- What it does: joins a thin pipetting nozzle to the stub that carries it, airtight, conducting, and removable with spanners.
- Datum: the stub's shoulder, Ø7, facing down; depths run downward.
- Stub: pilot Ø5.18 to 1.5, thread M5 x 0.5 from 2.5 to 6.3, end at 7.5, bore 1.6. A 2.5 x 1 sealing ring under its end is squeezed to 0.76.
- Nozzle: a 316 tube, Ø5.3 with a 1.6 bore, whose top ends at 13.3. It is joined for good.
- An earthed sleeve, bore 7.2, slides round it. Its upper end moves between 7.0 and 16.0. It must never touch, since the nozzle is a sensing electrode.
- Load: 30 N along the axis and a bending moment of 555 N mm.
- Wiped with 70% ethanol; splashes of reagent.
- 1,000 a year.

It is welded to a 316 tube and wiped with it, so it is 316 too, turned from bar. Shoulder, pilot and thread are cut in one set-up, so the piece sits straight on the stub.

The threaded hole is 8.26 deep: the stub's 7.5 plus 0.76 for the ring. From below, a Ø5.32 socket, 4 long, takes the tube up to 13.3. Its play of 0.02 over those 4 mm would let the tip of the 78 mm tube swing by 0.4, so a jig holds the tube in line with pilot and shoulder while it is welded. Between the two holes the piece has only its 1.6 bore, and there I put the 5 mm spanner flats.

The outside is Ø7 at the shoulder. It narrows to Ø6.6 by 6.7 mm down, above the sleeve's highest point, and to Ø6.2 from 9.2. This leaves 0.3 and then 0.5 mm to the sleeve.

The thinnest ring of metal, Ø6.2 round the socket, has a section modulus of 10.7 mm³. 555 N mm make 52 MPa there, even if the tube inside carries nothing.

The model, in CadQuery:

```python
"""Nozzle root.

z runs up from its lower end, so the stub's shoulder lies at z = 17.3.
The constants from 74 to 91.3 are heights over the nozzle's tip.
"""

import cadquery as cq

NOZZLE_THREAD = (5, 0.5)
RING_SEAT = 0.76
NOZZLE_D, NOZZLE_BORE, NOZZLE_SHOULDER = 7, 1.6, 91.3
STEM_D, STEM_L, ROOT_Z = 5.3, 78, 74
ROOT_WAIST, ROOT_STEP, ROOT_NECK, ROOT_TAPER = 6.2, (82.1, 82.5), 6.6, (84.6, 85.4)  # where the sleeve passes over it
NOZZLE_FLATS, NOZZLE_FLATS_Z, NOZZLE_FLATS_L = 5, 78.6, 3.4
STUD_L = 7.5
STUD_PILOT = 5.2
STUD_PILOT_L = 1.5
ROOT_TAP = 7.4
ROOT_DEEP = STUD_L + RING_SEAT
MOUTH = 0.15  # 45 degree mouth of both holes


def half_section(steps):
    """The closed profile that is revolved about z, from (diameter, z)."""
    return cq.Workplane("XZ").polyline([(d / 2, z) for d, z in steps]).close()


def core(thread):
    """The tap drill."""
    return round(thread[0] - thread[1], 2)


def two_flats(across, z, height):
    """What is milled away to leave two spanner flats square to y."""
    return (
        cq.Workplane("XY", origin=(0, 0, z))
        .pushPoints([(0, -across / 2 - 2), (0, across / 2 + 2)])
        .rect(3 * across, 4)
        .extrude(height)
    )


top, waist, neck, low, high = [z - ROOT_Z for z in (NOZZLE_SHOULDER, *ROOT_STEP, *ROOT_TAPER)]
socket_d, socket_l = STEM_D + 0.02, STEM_L - ROOT_Z
pilot_z = top - STUD_PILOT_L - 0.3

outside = [
    (ROOT_WAIST - 0.2, 0),
    (ROOT_WAIST, 0.1),
    (ROOT_WAIST, waist),
    (ROOT_NECK, neck),
    (ROOT_NECK, low),
    (NOZZLE_D, high),
    (NOZZLE_D, top - 0.2),
    (NOZZLE_D - 0.4, top),
]
# from the stud's hole at the top down to the stem's socket
inside = [
    (STUD_PILOT + 2 * MOUTH, top),
    (STUD_PILOT, top - MOUTH),
    (STUD_PILOT, pilot_z),
    (NOZZLE_THREAD[0], pilot_z),
    (NOZZLE_THREAD[0], top - ROOT_TAP),
    (core(NOZZLE_THREAD), top - ROOT_TAP),
    (core(NOZZLE_THREAD), top - ROOT_DEEP),
    (NOZZLE_BORE, top - ROOT_DEEP),
    (NOZZLE_BORE, socket_l),
    (socket_d, socket_l),
    (socket_d, MOUTH),
    (socket_d + 2 * MOUTH, 0),
]

# it screws onto the stub, steel on steel, with thread lock
result = (
    half_section(outside + inside)
    .revolve(360, (0, 0), (0, 1))
    .cut(two_flats(NOZZLE_FLATS, NOZZLE_FLATS_Z - ROOT_Z, NOZZLE_FLATS_L))
)
```
